Grass and grit must be kept off two stacked circuit boards on the right side of a small quadcopter, and the air that cools them must still get through; 300 covers are needed a year. From the craft's centre and the deck's top, the lower board's edge lies 21.5 mm out, reaches 20.5 mm fore and aft, and sits 6 mm up, with six 1.7 mm motor leads coming in below it over the deck's edge. Two round 5 mm posts are there to hold the cover, one 12.5 mm out, 25 mm ahead and 20 mm tall, the other 14.5 mm out, 25 mm behind and 25 mm tall; a lid lies 25 mm up and reaches 16.4 mm out beside the strap, and a 20 mm battery strap runs under it between 1.5 mm ahead and 20 mm behind the centre, and turns up through slots in the lid that end 12.8 mm out. A 5 mm thick lug of the camera's cage lies between the front post and the lid, and reaches 15 mm out.

The posts already stand at both ends, so the cover grips them and needs no screws. Two sleeves, 7.6 mm across, have 5.3 mm bores with four ribs that reach 0.3 mm into the post. The ribs crush as the cover is pushed down, which takes up the scatter of printing. The sleeves are as long as the posts, so an overlong print must be trimmed or it will hold the lid up.

PA12 powder printing suits this hollow shape, and 300 a year don't pay for a mould. The wall is 1.4 mm thick and stands 0.6 mm outside the board's edge. It starts 3.5 mm above the deck, and the motor leads pass under it.

The top leans inward and stops 0.7 mm below the lid. Beside the strap it reaches in to 16.8 mm from the centre, 0.4 mm outside the lid's edge. The strap turns up through the lid 4 mm further in, so it needs no gap in the top. A gap for it, out to 19.3 mm, would leave a slot 2.9 mm wide beside the lid, through which grit could drop onto the boards. Five 1.7 mm holes along the eave and three slits at the front corner pass air. Shallow grooves run along the outside.

The part in build123d (millimetres):

```python
"""Right cover. The origin is at the craft's centre, 14.5 mm below the deck's top; the nose points to -y and the right side to -x.
side_cover draws a left cover, which is mirrored at the end."""

import math
from build123d import *

ARM_T = 5
PLATE_T = 2.5
STANDOFF_D, STANDOFF_L, FRONT_STANDOFF_L = 5, 25, 20
ARM_Z = 7
MIDDLE_Z = ARM_Z + ARM_T
DECK_Z = MIDDLE_Z + PLATE_T
POST_X = 12.5
FRONT_POST = (POST_X, -25)
MID_POST = (14.5, 25)
PRINT_PLAY = 0.3
LUG_Z = DECK_Z + FRONT_STANDOFF_L
SLEEVE_D = 7.6
COVER_X, COVER_WALL, COVER_LOW, COVER_EAVE, COVER_TOP = 23.5, 1.4, 18, 36.2, 38.8
COVER_PLAN = [(15.4, -29.2, 0), (17.8, -29.2, 1), (COVER_X, -22.5, 1), (COVER_X, 21, 1), (19.5, 25, 1), (15.4, 25, 0)]
COVER_ROOM = [(14, -27.7, 0), (17.2, -27.7, 0), (COVER_X - COVER_WALL, -22, 0), (COVER_X - COVER_WALL, 20.4, 0), (18.9, 23.6, 0), (14, 23.6, 0)]
COVER_HOLES, COVER_HOLE_X, COVER_HOLE_D, COVER_HOLE_PITCH = 5, 21.7, 1.7, 9.6
COVER_SLITS, SLIT_PITCH = 3, 3.8
COVER_SEAMS, SEAM_W, SEAM_DEEP = (21.5, 25, 34.6), 0.6, 0.3
COVER_BROW = (-22.5, 3.4)  # where the top begins to fall to the front, and by how much
RIBS, RIB_R, RIB_GRIP = 4, 0.5, 0.3  # crush ribs that grip a post
BOARD_T = 1.6
NUT_M3_H = 2.4
GROMMET_LOW = 3.6
GROMMET_L = 7.6
GROMMET_Z = DECK_Z + NUT_M3_H
ESC_Z = GROMMET_Z + GROMMET_LOW
FC_Z = ESC_Z + GROMMET_L
UP = (Align.CENTER, Align.CENTER, Align.MIN)
DOWN = (Align.CENTER, Align.CENTER, Align.MAX)


def profile(corners, plane=Plane.XY):
    """A face through corners, each rounded to its radius."""
    spots, edges = [], []
    for before, (x, y, r), after in zip(corners[-1:] + corners, corners, corners[1:] + corners[:1]):
        p = Vector(x, y)
        a, b = (Vector(*before[:2]) - p).normalized(), (Vector(*after[:2]) - p).normalized()
        half = math.radians(a.get_angle(b)) / 2
        back = r / math.tan(half)
        spots.append((p + a * back, p + (a + b).normalized() * (r / math.sin(half) - r) if back > 1e-6 else None, p + b * back))
    for (start, middle, end), following in zip(spots, spots[1:] + spots[:1]):
        if middle is not None:
            edges.append(Edge.make_three_point_arc(start, middle, end))
        if (following[0] - end).length > 1e-6:
            edges.append(Edge.make_line(end, following[0]))
    face = Face(Wire(edges))
    return plane * (face if face.normal_at().Z > 0 else -face)


def level(z):
    return Plane.XY.offset(z)


def side(x):
    return Plane.YZ.offset(x)


def gripping_bore(d, length):
    """The room for a rod that is pushed in from z = 0 downward: crush ribs, and a lead-in."""
    with BuildPart() as bore:
        with BuildSketch():
            Circle((d + PRINT_PLAY) / 2)
            with PolarLocations(d / 2 - RIB_GRIP + RIB_R, RIBS):
                RegularPolygon(RIB_R, 3, rotation=180, mode=Mode.SUBTRACT)
        extrude(amount=-length)
        Cone(d / 2 - RIB_GRIP - 0.1, d / 2 + 0.5, 1.2, align=DOWN)
    return bore.part


def side_cover(usb_window):
    across = Plane.XZ
    inside, (brow, fall) = COVER_X - COVER_WALL, COVER_BROW
    slope = lambda top: profile([(brow, top, 0), (brow, 42, 0), (-30, 42, 0), (-30, top - fall, 0)], Plane.YZ)
    bores = {length: gripping_bore(STANDOFF_D, length) for length in (FRONT_STANDOFF_L, STANDOFF_L)}
    with BuildPart() as cover:
        extrude(profile(COVER_PLAN, level(COVER_LOW)), COVER_TOP - COVER_LOW)
        extrude(profile([(COVER_X + 1, COVER_EAVE - 0.5, 0), (COVER_X + 1, 42, 0), (17, 42, 0), (17, COVER_TOP + 0.3, 0)], across), 40, both=True, mode=Mode.SUBTRACT)
        extrude(profile([(-30, COVER_LOW + 4, 0), (-30, COVER_LOW - 1, 0), (-24, COVER_LOW - 1, 0)], Plane.YZ), 30, mode=Mode.SUBTRACT)
        extrude(slope(COVER_TOP), 30, both=True, mode=Mode.SUBTRACT)
        with Locations(*[(COVER_X, 0, z) for z in COVER_SEAMS]):
            Box(2 * SEAM_DEEP, 60, SEAM_W, mode=Mode.SUBTRACT)
        with BuildPart(mode=Mode.SUBTRACT):
            extrude(profile(COVER_ROOM, level(COVER_LOW)), COVER_TOP - COVER_LOW)
            extrude(profile([(13, 17, 0), (inside + 1, 17, 0), (inside + 1, COVER_EAVE - 1.4, 0), (16.8, COVER_TOP - 1.1, 0), (16.8, 42, 0), (13, 42, 0)], across), 40, both=True, mode=Mode.INTERSECT)
            extrude(slope(COVER_TOP - COVER_WALL), 30, both=True, mode=Mode.SUBTRACT)
        with Locations((COVER_HOLE_X, -1, COVER_TOP)), GridLocations(1, COVER_HOLE_PITCH, 1, COVER_HOLES):
            Cylinder(COVER_HOLE_D / 2, 4, align=DOWN, mode=Mode.SUBTRACT)
        with Locations(*[Location((20.9, -25.5, 25 + k * SLIT_PITCH), (0, 0, 50)) for k in range(COVER_SLITS)]):
            Box(4.5, 4, 0.9, mode=Mode.SUBTRACT)
        if usb_window:  # room for a USB-C plug
            with BuildSketch(side(COVER_X)), Locations((0, FC_Z + BOARD_T + 1.6)):
                RectangleRounded(12.6, 6.6, 2)
            extrude(amount=-2, mode=Mode.SUBTRACT)
        for (x, y), length, tie in ((FRONT_POST, FRONT_STANDOFF_L, (16.6, -28.2)), (MID_POST, STANDOFF_L, (18.4, 24.4))):
            with Locations((x, y, DECK_Z)):
                Cylinder(SLEEVE_D / 2, length, align=UP)
            with BuildSketch(level(COVER_LOW + 4)):
                SlotCenterPoint(((x + tie[0]) / 2, (y + tie[1]) / 2), tie, 1.6)
            extrude(amount=LUG_Z - COVER_LOW - 5)
            with Locations(*from_below([(x, y)], DECK_Z)):
                add(bores[length], mode=Mode.SUBTRACT)
    return cover.part


def from_below(spots, z):
    return [Location((x, y, z), (180, 0, 0)) for x, y in spots]


with BuildPart() as cover:
    add(mirror(side_cover(usb_window=False), Plane.YZ, mode=Mode.PRIVATE))

result = cover.part
```
